This part joins a robot's arm to its lift. Datum: centre of the ball block's mounting face, y to the rear, z up.

- Block: behind the face, 34 mm wide, M4 threads at x ±13, z ±13.
- Tower slot: 54 mm wide, y −2 to 10. Behind it, the tower's left wall is at x −36 and its web at y 28.
- Arm: underside at z 7.5, end at y −10, M4 holes at x ±24, y −40 and −19.
- Belt clamp: flat against y 21.6, M3 screws at x −31, z 3.5, 15.5 and 27.5.
- Buffers, 12 mm, at x −24.5, y 13.5: the lower meets you at z −2.5, the upper at z 34.5.
- Right side, at x 22.5: cable-chain bracket, M3 at y 21.5, z 8.5. A 3 x 4 mm magnet at x 20, y 23 faces up at z 19.5.

Loads: 12.5 N m of tilt, 500 N from a buffer. Indoors; 200 a year.

Everything meets in one block of 6061-T6, milled and anodised. In front of the ball block, the outline's inside corners have a 7.5 mm radius, so a stout cutter can run round them.

A 9.5 mm wall bolts to the ball block, with the M4 heads sunk 4 mm. In front, two prongs 10 mm wide and 28 mm high carry the arm. The gap between them lets a key reach the lower block screws.

The neck is 52 mm wide and clears the slot by 1 mm a side. Behind it, a 35 mm channel takes the block.

The left hook is 37 mm high and meets both buffers; its rear face takes the belt clamp. At its root, 8.5 x 22 mm, a 500 N blow 13.5 mm away gives about 10 MPa. A 5 mm lug on the right holds the chain bracket and the magnet.

The part in CadQuery (millimetres):

```python
"""Carriage. The hook on its left carries the belt's clamp and meets both buffers.

The brief's datum, the centre of the ball block's mounting face, lies at (0, BLOCK_Y, BLOCK_Z) here; the axes point the same way.
"""

from math import pi
import cadquery as cq

STEP_Z = 44
SLOT_W = 54
WEB_Y = 100
BLOCK_Y = 72
BLOCK_Z = 160.5
BLOCK_W = 34
LIFT_DOWN = -74
LIFT_UP = 561
STOP_L = 20
BUFFER_L = 20
STOP_BAR_Z = 776
BELT_X, BELT_Y, CLAMP_Z = -23.5, 106, 176  # lift belt
CLAMP_T = 4.6
FEED_Y = 91
LUG_X = 22.5
PITCH = 3
BELT_T = 1.3
DRIVE_TEETH = 24
UPPER_ARM, ELBOW_Z = 218, 175
ARM_L = 280
ARM_Z = -7
CARRIAGE_Z = BLOCK_Z - 20.5
CARRIAGE_TOP = BLOCK_Z + 19.5
HOOK_Z, HOOK_TOP = STEP_Z + STOP_L + BUFFER_L - LIFT_DOWN, STOP_BAR_Z - BUFFER_L - LIFT_UP
MAGNET = (LUG_X - 2.5, WEB_Y - 5, CARRIAGE_TOP)  # it trips the lift's limit switch
THREAD_PITCH = {3: 0.5, 4: 0.7}
CLEARANCE = {4: 4.5}


def tip_r(teeth):
    return teeth * PITCH / (2 * pi) - 0.38


def block(x0, x1, y0, y1, z0, z1):
    return cq.Workplane(origin=(x0, y0, z0)).box(x1 - x0, y1 - y0, z1 - z0, centered=False)


def outline(*corners):
    """A wire through corners (x, y), or (x, y, radius) where they are rounded."""
    wire = cq.Wire.makePolygon([cq.Vector(*c[:2]) for c in corners], close=True)
    for x, y, r in (c for c in corners if len(c) == 3):
        corner = min(wire.Vertices(), key=lambda v: (v.Center() - cq.Vector(x, y)).Length)
        wire = wire.fillet2D(r, [corner])
    return wire


def prism(wire, z0, z1):
    return cq.Workplane().add(wire).toPending().extrude(z1 - z0).translate((0, 0, z0))


def tap(spots, d, length, grip):
    """Threaded holes for screws that clamp grip, each with a narrower pilot below the thread."""
    pitch = THREAD_PITCH[d]
    depth = length - grip + 2 * pitch
    return spots.cboreHole(d - pitch, d, depth, depth + 3 * pitch)


rear, shelf, lug = ARM_L - UPPER_ARM + 0.5, ELBOW_Z + ARM_Z, BELT_Y - tip_r(DRIVE_TEETH) - BELT_T
side, gap = SLOT_W / 2 - 1, BLOCK_W / 2 + 0.5

carriage = prism(
    outline((-29, 26, 2), (-19, 26, 2), (-19, rear, 7.5), (19, rear, 7.5), (19, 26, 2), (29, 26, 2), (29, rear),
            (side, rear + 5, 7.5), (side, 75), (LUG_X, 84, 7.5), (LUG_X, 98.5, 1), (gap, 98.5), (gap, 83), (-gap, 83),
            (-gap, lug), (-34, lug), (-34, 83), (-side, 83, 7.5), (-side, rear + 5, 7.5), (-29, rear)),
    CARRIAGE_Z, HOOK_TOP)
carriage = (
    carriage
    .cut(block(-gap, gap, BLOCK_Y, WEB_Y, CARRIAGE_Z, HOOK_TOP))
    .cut(block(-40, 0, BLOCK_Y, WEB_Y, CARRIAGE_Z, HOOK_Z))
    .cut(prism(outline((-40, 0), (40, 0), (40, WEB_Y), (-gap, WEB_Y), (-gap, BLOCK_Y), (-40, BLOCK_Y)), CARRIAGE_TOP, HOOK_TOP))
    .cut(block(-30, 30, 0, rear, shelf, HOOK_TOP))
)

# Magnet
carriage = carriage.copyWorkplane(cq.Workplane("XY", origin=MAGNET)).pushPoints([(0, 0)]).hole(3.1, 4)

# Block screws, with recesses for their heads
grip, recess = 5.5, 8
carriage = (
    carriage.copyWorkplane(cq.Workplane("XZ", origin=(0, BLOCK_Y - grip - recess, BLOCK_Z)))
    .rarray(26, 26, 2, 2)
    .cboreHole(CLEARANCE[4], 7.5, recess, grip + recess)
)

# Arm screws
carriage = tap(
    carriage.copyWorkplane(cq.Workplane("XY", origin=(0, -UPPER_ARM, shelf)))
    .pushPoints([(24, 250), (-24, 250), (24, 271), (-24, 271)]),
    4, 14, 4)

# Bracket screw
carriage = (
    carriage.copyWorkplane(cq.Workplane("YZ", origin=(LUG_X, FEED_Y + 2.5, ELBOW_Z - 6)))
    .pushPoints([(0, 0)])
    .hole(3, LUG_X - gap)
)

# Clamp screws
carriage = tap(
    carriage.copyWorkplane(cq.Workplane("ZX", origin=(BELT_X, lug, CLAMP_Z)))
    .pushPoints([(z, -7.5) for z in (-12, 0, 12)]),
    3, 10, CLAMP_T)

result = carriage
```
